Job: an adapter that is bolted to a robot arm first, so that a gripper can then be slid over it and fixed from the side.

Arm side, ISO 9409-1-50-4-M6: 31.5 mm centring recess, four M6 threads on a 50 mm circle at 45°, 6 mm pin hole on the same circle at 270°. The pin, 6 x 8 mm, is pressed into the adapter and stands 4.5 mm out of it. Two M6 x 10 button-head screws are supplied, heads 10.5 mm across and 3.3 mm high; the user picks either opposite pair.

Gripper side: a ring with a 63 mm bore. Its ledge, 60 mm inside, lies 8 mm below the arm's face. Measured up from the ledge, M3 screws come in radially at 2.8 mm, at 20, 90, 115 and 185°, and a 3 mm key pin at 2 mm, at 160°. A lid 38 mm across rises 4.1 mm above the ledge in the middle.

The worst load is 200 N towards 0 or 180°, 162 mm below the arm. We need 400 a year, and mass counts.

The spigot and the rim locate two machines to each other, so both are turned in one chucking, from 6061-T6 bar. Milling, drilling and anodising follow.

The plate is a cup: a 3.5 mm floor against the arm and a skirt, 8 mm high overall. The 4.5 mm depth under the floor hides the 3.3 mm screw heads and clears the lid by 0.4 mm. An M6 x 10 then reaches 6.5 mm into the arm. All four M6 holes are drilled, so either pair works.

The rim is 62.95 mm for the 63 mm bore. The skirt is about 5.5 mm thick, enough thread for the radial M3 screws. A slot, open downwards with a flared mouth, catches the key pin as the gripper slides on. The spigot is hollowed to 27 mm to save mass.

The load makes 200 × 162 = 32 N m. Tilting about the rim, that is roughly 610 N on the farther of two M6 screws, well below its clamping force.

CAD program (FreeCAD, mm):

```python
"""Arm plate."""

import math
import FreeCAD as App
import Part
from FreeCAD import Vector

EDGE = 0.3  # lead-ins and broken edges
SLIP, PRESS = 0.05, 0.02
PLATE_D, PLATE_T, PLATE_FLOOR, SKIRT_BORE = 63, 8, 3.5, 52
SPIGOT_D, SPIGOT_H, SPIGOT_PLAY = 31.5, 5, 0.02
PLATE_HOLLOW_D, PLATE_HOLLOW_H = 27, 11.5
BOLT_R = 25
ARM_HOLE_ANGLES = (45, 135, 225, 315)
HEAD_ROOM_D = 11
ARM_PIN_D = 6
ARM_PIN_ANGLE = 270
PLATE_SCREW_H = 2.8
PLATE_SCREW_ANGLES = (20, 90, 115, 185)
KEY_ANGLE = 160
KEY_D = 3
KEY_SLOT_H = 4
CLEAR = {2: 2.4, 2.5: 2.9, 3: 3.4, 6: 6.6}
SKIRT_H = PLATE_T - PLATE_FLOOR


def polar(radius, *angles):
    return [Vector(radius * math.cos(math.radians(a)), radius * math.sin(math.radians(a)), 0) for a in angles]


ARM_HOLES = polar(BOLT_R, *ARM_HOLE_ANGLES)
ARM_PIN = polar(BOLT_R, ARM_PIN_ANGLE)[0]


def outward(shape, angle):
    """The shape, drawn along +x, turned to point out along the angle."""
    return shape.rotated(Vector(0, 0, 0), Vector(0, 0, 1), angle)


top, rim, spigot = PLATE_T + SPIGOT_H, (PLATE_D - SLIP) / 2, (SPIGOT_D - SPIGOT_PLAY) / 2
skirt = rim - SKIRT_BORE / 2

part = Part.makeCylinder(rim, PLATE_T)
part = part.makeChamfer(EDGE, [e for e in part.Edges if isinstance(e.Curve, Part.Circle)])
boss = Part.makeCylinder(spigot, top)
boss = boss.makeChamfer(2 * EDGE, [e for e in boss.Edges if e.CenterOfMass.z > top - 0.01])
part = part.fuse(boss).removeSplitter()

part = part.cut(Part.makeCylinder(PLATE_HOLLOW_D / 2, PLATE_HOLLOW_H))
part = part.cut(Part.makeCylinder(SKIRT_BORE / 2, SKIRT_H))
for p in ARM_HOLES + [ARM_PIN]:
    part = part.cut(Part.makeCylinder(HEAD_ROOM_D / 2, SKIRT_H, p))
for p in ARM_HOLES:
    part = part.cut(Part.makeCylinder(CLEAR[6] / 2, top, p))
part = part.cut(Part.makeCylinder((ARM_PIN_D - PRESS) / 2, top, ARM_PIN))

# the cuts through the skirt start 1 inside its bore and end 1 outside the rim
inside = SKIRT_BORE / 2 - 1
for a in PLATE_SCREW_ANGLES:
    screw = Part.makeCylinder(3 / 2, skirt + 2, Vector(inside, 0, PLATE_SCREW_H), Vector(1, 0, 0))
    part = part.cut(outward(screw, a))

half = (KEY_D + SLIP) / 2
mouth = half + EDGE  # lead-in of the pin's slot
slot = Part.Face(Part.makePolygon([
    Vector(inside, -mouth, 0),
    Vector(inside, mouth, 0),
    Vector(inside, half, EDGE),
    Vector(inside, half, KEY_SLOT_H),
    Vector(inside, -half, KEY_SLOT_H),
    Vector(inside, -half, EDGE),
    Vector(inside, -mouth, 0),
])).extrude(Vector(skirt + 2, 0, 0))
part = part.cut(outward(slot, KEY_ANGLE))

result = part.removeSplitter()
Part.show(result)
```
